This cover closes the underside of a 3.2 kg round robot vacuum. Datum: the floor under the robot's centre; x rearward, y right, in mm.

- Chassis underside at z 16. Screw bosses at (-130, ±78), (-54, ±16), (56, ±128); two more at (157, ±38) end at z 20.
- Bumper: slides 4 in x, guided at (-130, ±78) by slots 9.4 wide at z 14 to 15.5.
- Battery: 38 x 135 at x -88, underside at z 12.8, 0.4 kg.
- Roller frame, 0.3 kg: its arms rest at (-42.5, ±57.5), z 15.5. Its trunnions at (-58, ±61.5) lie in chassis slots 5.4 wide and open below, with their underside at z 17.
- To pass through: roller unit, x -37 to 19.5, y -100.8 to 99.8, with a nose to x -45, y ±43, and a rear edge that ends at y 99.5 and swings out to x 20.5 as the unit lifts; tyres 18 wide at (0, ±115) on swinging arms, which lie at y ±125 to ±144.3 and reach forward to x -52.5 when they drop; caster fork of 40 at (-135, 0), with a flange of 44 at z 13 that this cover must hold in; brush hub of 24 at (-108, 100); sensors 9 x 18 at (-142, ±46), (-89, ±118).

It slides over 10 mm sills. Behind x 100 it must stay above z 13, for a dock ramp. 100,000 a year.

The cover takes scrapes and carries the battery, so I make it a 2 mm ABS moulding with its floor at z 10. Its edge slopes up over the outer 8 mm of radius, which lets it ride onto a sill instead of butting against it. From x 40 to 100 the floor rises by 3.5 mm, to clear the ramp.

Each screw sits in a cup that reaches up to its boss and hides the head. The two cups at (-130, ±78) do a second job: at 9 mm across they guide the bumper's slots, and their pointed tips find them during assembly.

Three long ribs at x 30, 75 and 120 reach the chassis, so a sill's push goes into it and not into a free span. Low ribs carry the battery, and small props stop the roller frame's arms and stand 0.1 mm under its trunnions. The caster's opening, 42 mm across, keeps the fork's flange in. The openings lie in the floor, and leave the moving parts 0.7 mm or more of room. The roller unit's opening ends at x 22, because the unit swings back as it lifts. With the edge at x 21, its rear right corner would pass the opening's rounded corner with only 0.2 mm, which the play in its pivots can use up; x 22 leaves 0.9 mm there.

CAD program (build123d, mm):

```python
"""Bottom cover."""

from math import atan2, cos, radians, tan
from build123d import *

WALL = 2.0
RIB = 1.4
DRAFT = 1.0
DEEP = 0.6
CLEAR = 3.2
HEAD_ROOM = 6.2
SIDES = (-1, 1)  # left, right
BELLY = 10
HEM = 14
FLOOR = 16
COVER_R = 171
FLANGE_R = 163
RAKE_X, RAKE, CUP_LIFT = (40, 100), 3.5, 4  # the belly rises toward the tail, which goes up the ramp ahead of the wheels
GUIDE_X, GUIDE_Y, CUP_D = -130, 78, 9  # two of the bottom cover's screw cups guide the bumper
COVER_SCREWS, TAIL_SCREWS = [[(x, s * y) for x, y in some for s in SIDES] for some in (((GUIDE_X, GUIDE_Y), (-54, 16), (56, 128)), ((157, 38),))]
BATTERY_X = -88
BATTERY = (38, 135, 37)
CLIFFS, CLIFF = [(x, s * y) for x, y in ((-142, 46), (-89, 118)) for s in SIDES], (9, 18)
TRACK = 230
TYRE_W = 18
CASE_Y = TRACK / 2 + TYRE_W / 2 + 1
BAY_X = -40.5
WELL_Y = (102, 147)
CASTER_X = -135
FORK_D = 40
FORK_GAP = 1  # between the bottom cover and the fork's skirt and flange, which tilt with the stem's play
ROLLER_X = -8
ROLLER_D = 42
ROLLER_REACH = 1.5  # vanes and squeegee reach so far below the wheels when the frame hangs on its stop; a floor lifts the frame, which bears on it with its weight
ROLLER_Z = ROLLER_D / 2 - ROLLER_REACH
FRAME_PIVOT_X = ROLLER_X - 50
FRAME_ARM_Y = (56, 59)
TRUNNION = 5
NOSE_X = -45
NOSE_Y = 43
BRUSH_AT = (-108, 100)
BRUSH_HUB = 24
BIN_STEP_X = 26
SIDE = Plane.XZ


def disc(diameter, at=(0, 0)):
    return lambda inset: Wire.make_circle(diameter / 2 - inset, Plane((*at, 0)))


def rounded(*corners):
    """A polygon through corners (x, y, radius)."""
    area = sum(a[0] * b[1] - a[1] * b[0] for a, b in zip(corners, corners[1:] + corners[:1]))
    corners = corners if area > 0 else corners[::-1]

    def wire(inset):
        turns = []
        for before, (x, y, radius), after in zip(corners[-1:] + corners[:-1], corners, corners[1:] + corners[:1]):
            corner = Vector(x, y)
            come, go = (corner - Vector(*before[:2])).normalized(), (Vector(*after[:2]) - corner).normalized()
            turn = atan2(come.cross(go).Z, come.dot(go))
            inward, hand = Vector(-come.Y - go.Y, come.X + go.X).normalized(), 1 if turn > 0 else -1
            corner += inward * (inset / cos(turn / 2))
            radius = max(radius - hand * inset, 0.2) if radius else 0
            reach = radius * tan(abs(turn) / 2)
            turns.append((corner - come * reach, corner + inward * (hand * radius * (1 / cos(turn / 2) - 1)), corner + go * reach))
        return chain(turns)
    return wire


def chain(turns):
    """Arcs (start, middle, end) and the lines between them."""
    edges = []
    for (start, middle, end), following in zip(turns, turns[1:] + turns[:1]):
        if (end - start).length > 1e-6:
            edges.append(Edge.make_three_point_arc(start, middle, end))
        edges.append(Edge.make_line(end, following[0]))
    return Wire(edges)


def rect(x0, x1, y0, y1, radius=0):
    return rounded((x0, y0, radius), (x1, y0, radius), (x1, y1, radius), (x0, y1, radius))


def box_at(at, length, width, radius=0):
    return rect(at[0] - length / 2, at[0] + length / 2, at[1] - width / 2, at[1] + width / 2, radius)


def drafted(outline, z0, z1, draft=DRAFT, inset=0, on=Plane.XY, corner=0):
    """The outline, true at z0 and drawn in by the draft toward z1, where its edge has the corner's radius."""
    first = outline(inset).moved(Pos(0, 0, z0))
    if draft:
        body = Solid.make_loft([first, outline(inset + abs(z1 - z0) * tan(radians(draft))).moved(Pos(0, 0, z1))], ruled=True)
    else:
        body = Solid.extrude(Face(first), (0, 0, z1 - z0))
    if corner:
        body = body.fillet(corner, body.faces().sort_by(Axis.Z, reverse=z1 > z0)[0].edges())
    return body.moved(on.location)


def pad(outlines, z0, z1, draft=DRAFT, inset=0, on=Plane.XY, mode=Mode.ADD, corner=0):
    add([drafted(outline, z0, z1, draft, inset, on, corner) for outline in (outlines if isinstance(outlines, list) else [outlines])], mode=mode)


def pocket(outlines, z0, z1, draft=DRAFT, inset=0, on=Plane.XY, corner=0):
    pad(outlines, z0, z1, draft, inset, on, Mode.SUBTRACT, corner)


def holes(places, diameter, z0, z1, draft=0, on=Plane.XY):
    pocket([disc(diameter, at) for at in places], z0, z1, draft, on=on)


def posts(places, diameter, tip, root, draft=DRAFT, on=Plane.XY):
    """Round posts that have the diameter at their tip."""
    pad([disc(diameter, at) for at in places], tip, root, -draft, on=on)


def lathed(*profile, at=(0, 0)):
    """A body of revolution about z through (r, z) or (r, z, fillet)."""
    section = Face(rounded(*[(*point, 0)[:3] for point in profile])(0)).moved(SIDE.location)
    return Solid.revolve(section, 360, Axis.Z).moved(Pos(*at, 0) * Rot(0, 0, 97))


def over_belly(height=0):
    """All that lies more than this height over the belly."""
    (start, end), low = RAKE_X, BELLY + height
    return drafted(rounded((-200, low, 0), (start, low, 0), (end, low + RAKE, 0), (200, low + RAKE, 0), (200, 50, 0), (-200, 50, 0)), -200, 200, 0, on=SIDE)


top, rim, tail = BELLY + WALL, HEM - 0.1, BELLY + RAKE + WALL
with BuildPart() as cover:
    add(lathed((0, BELLY), (FLANGE_R, BELLY), (COVER_R, rim - 0.6), (COVER_R, rim), (COVER_R - 0.1, tail), (0, tail)))
    add(over_belly(WALL) & lathed((0, top), (FLANGE_R - 0.4, top), (COVER_R - 3.6, rim), (COVER_R + 1, rim), (COVER_R + 1, tail + 1), (0, tail + 1)), mode=Mode.SUBTRACT)
    for places, seat in ((COVER_SCREWS, FLOOR), (TAIL_SCREWS, FLOOR + CUP_LIFT)):  # screw cups, pointed so that they find the bumper's slots
        posts(places, CUP_D, seat - 0.7, top, DEEP)
        pad([disc(CUP_D, at) for at in places], seat - 0.7, seat, 45)
        holes(places, HEAD_ROOM, seat - WALL, BELLY, -DRAFT)
        holes(places, CLEAR, seat - WALL, seat)
    # props under the roller frame's trunnions and arms, and ribs under the battery and the chassis
    near, far = FRAME_ARM_Y
    pad([box_at((FRAME_PIVOT_X, s * (far + 2.5)), TRUNNION - 0.6, 3) for s in SIDES], ROLLER_Z - TRUNNION / 2 - 0.1, top, -DEEP)
    pad([box_at((BAY_X - 2, s * (near + far) / 2), WALL, 3) for s in SIDES], ROLLER_Z - 4, top, -DEEP)
    pad([box_at((BATTERY_X, y), BATTERY[0] - 6, RIB) for y in (-50, 0, 50)], top + 0.8, top, 0)
    pad([box_at((x, 0), RIB, 2 * y) for x, y in ((30, 98), (75, 115), (120, 90))], FLOOR, top, -DEEP)
    add(over_belly(), mode=Mode.INTERSECT)
    # the first opening's rear edge leaves room for the roller unit, which swings back as it lifts
    openings = [rect(BAY_X + 0.6, BIN_STEP_X - 4, -WELL_Y[0] + 0.5, WELL_Y[0] - 1.5, 2), rect(NOSE_X - 2, BAY_X + 4, -NOSE_Y - 1, NOSE_Y + 1, 2), disc(FORK_D + 2 * FORK_GAP, (CASTER_X, 0)), disc(BRUSH_HUB + 2, BRUSH_AT)]
    openings += [rounded(*[(x, s * y, 2) for x, y in ((-43, WELL_Y[0] + 2.6), (37, WELL_Y[0] + 2.6), (37, WELL_Y[1] - 1.5), (-54, WELL_Y[1] - 1.5), (-54, CASE_Y - 1), (-43, CASE_Y - 1))]) for s in SIDES]
    pocket(openings + [box_at(at, CLIFF[0] + 0.4, CLIFF[1] + 0.4) for at in CLIFFS], BELLY, top, 0)

result = cover.part
```
